Design the hinged control panel that covers a tug's electrical bay indoors, 200 a year. From the hinge axis (x = 0, y across), the opening's corners are (−0.5, ±184), (200.6, ±184) and (256, ±77), with a ledge 3 mm below the surface that has M3 threads at (189, ±175) and (247, ±68); the hinges' M4 screws are at x = 12.5, y = ±122.5 and ±147.5, a handle's at (234, ±48), and a cover plate's M3 screws at (76, ±164), (167, ±164) and (202, ±90). It carries 22 mm buttons at (110, ±84) and (172, ±84), a stop button at (136, −137) and a speaker at (140, 0) with M4 threads 60 mm square and a 12 mm plug; these fittings weigh on the hinges with 0.9 N·m, and the two torque hinges hold 2.4 N·m together.

The hinges decide the material. At 3 mm, which brings the panel flush, an aluminium plate weighs 0.69 kg with its centre 120 mm from the axis: 0.81 N·m, or about 1.7 with the fittings. Steel would weigh 2.0 kg and bring 3.3 N·m, and a slightly open lid would fall.

The plate is laser cut from 5052 and powder coated, with a 1 mm seam to the opening. Buttons get the standard 22.3 mm panel hole. Hinges, handle and cover plate screw into clinch nuts, because 3 mm of aluminium gives M4 too few threads; their holes are 5.4 mm for M4 and 4.2 mm for M3. The four closing screws are countersunk M3, 1.7 mm deep. The speaker is screwed from below through 4.5 mm holes, and a 16 mm hole passes its plug.

The model, in build123d:

```python
"""Rear lid.

x runs from the tug's middle, so the hinge axis is at x = 536; the lid's upper face is z = 0.
"""

from build123d import *

SHEET_T = 3
SEAM = 1  # gap round the lid
HINGE_X = 536
HINGE_Y = 135
HINGE_PITCH = 25
LID_CORNERS = [(HINGE_X + SEAM / 2, 183), (736, 183), (791, 77)]
LID_SCREWS = [(x, s * y) for x, y in ((725, 175), (783, 68)) for s in (-1, 1)]
HANDLE_X = 770
HANDLE_PITCH = 96
FASCIA_SCREWS = {end: [(x, s * y) for x, y in spots for s in (-1, 1)] for end, spots in
                 {"front": ((591, 164), (703, 164), (734, 108)), "rear": ((612, 164), (703, 164), (738, 90))}.items()}
BUTTONS = {"front": {"red": (717, -63), "green": (717, 63), "white": (686, 98), "yellow": (602, 98)},
           "rear": {"red": (708, -84), "green": (646, -84), "black": (708, 84), "yellow": (646, 84)}}
STOPS = {"front": (685, -128), "rear": (672, -137)}
BUTTON_HOLE = 22.3
SPEAKER_X = 676
SPEAKER_PITCH = 60
SPEAKER_WAY = 16
CLEAR = {3: 3.4, 4: 4.5, 5: 5.5, 6: 6.6, 8: 9}  # ISO 273 clearance holes
CLINCH_HOLE, SMALL_CLINCH_HOLE = 5.4, 4.2  # for the M4 and M3 clinch nuts that stand in for threads in sheet
SINK = 2.24  # ISO 10642 head, in diameters
DOWN = (Align.CENTER, Align.CENTER, Align.MAX)


def grid(dx, dy, x=0, y=0):
    return [(x + i * dx / 2, y + j * dy / 2) for i in (-1, 1) for j in (-1, 1)]


def along_y(pitch, x, y):
    return [(x, y - pitch / 2), (x, y + pitch / 2)]


def both_sides(corners):
    """An outline that is symmetric about x, from its corners at +y."""
    return [(x, -y) for x, y in corners] + list(corners)[::-1]


def drilled(d, depth):
    Cylinder(d / 2, depth, align=DOWN, mode=Mode.SUBTRACT)


def countersunk(m, through):
    drilled(CLEAR[m], through)
    Cone(CLEAR[m] / 2, SINK * m / 2, (SINK * m - CLEAR[m]) / 2, align=DOWN, mode=Mode.SUBTRACT)


def lid_outline(grow=0):
    with BuildSketch() as outline:
        Polygon(*both_sides(LID_CORNERS), align=None)
        if grow:
            offset(amount=grow, kind=Kind.INTERSECTION)
        fillet(outline.vertices(), 2 + max(grow, 0))
    return outline.sketch


def hinge_holes(side):
    """In the body (-1) or in the lid (1)."""
    return [spot for s in (-1, 1) for spot in along_y(HINGE_PITCH, HINGE_X + side * HINGE_PITCH / 2, s * HINGE_Y)]


HANDLE_HOLES = along_y(HANDLE_PITCH, HANDLE_X, 0)


def lid(end):
    with BuildPart() as plate:
        extrude(lid_outline(), -SHEET_T)
        with Locations(*LID_SCREWS):
            countersunk(3, SHEET_T)
        with Locations(*hinge_holes(1), *HANDLE_HOLES):
            drilled(CLINCH_HOLE, SHEET_T)
        with Locations(*FASCIA_SCREWS[end]):
            drilled(SMALL_CLINCH_HOLE, SHEET_T)
        with Locations(*BUTTONS[end].values(), STOPS[end]):
            drilled(BUTTON_HOLE, SHEET_T)
    return plate.part


with BuildPart() as plate:
    add(lid("rear"))
    with Locations((SPEAKER_X, 0)):
        drilled(SPEAKER_WAY, SHEET_T)
        with Locations(*grid(SPEAKER_PITCH, SPEAKER_PITCH)):
            drilled(CLEAR[4], SHEET_T)

result = plate.part
```
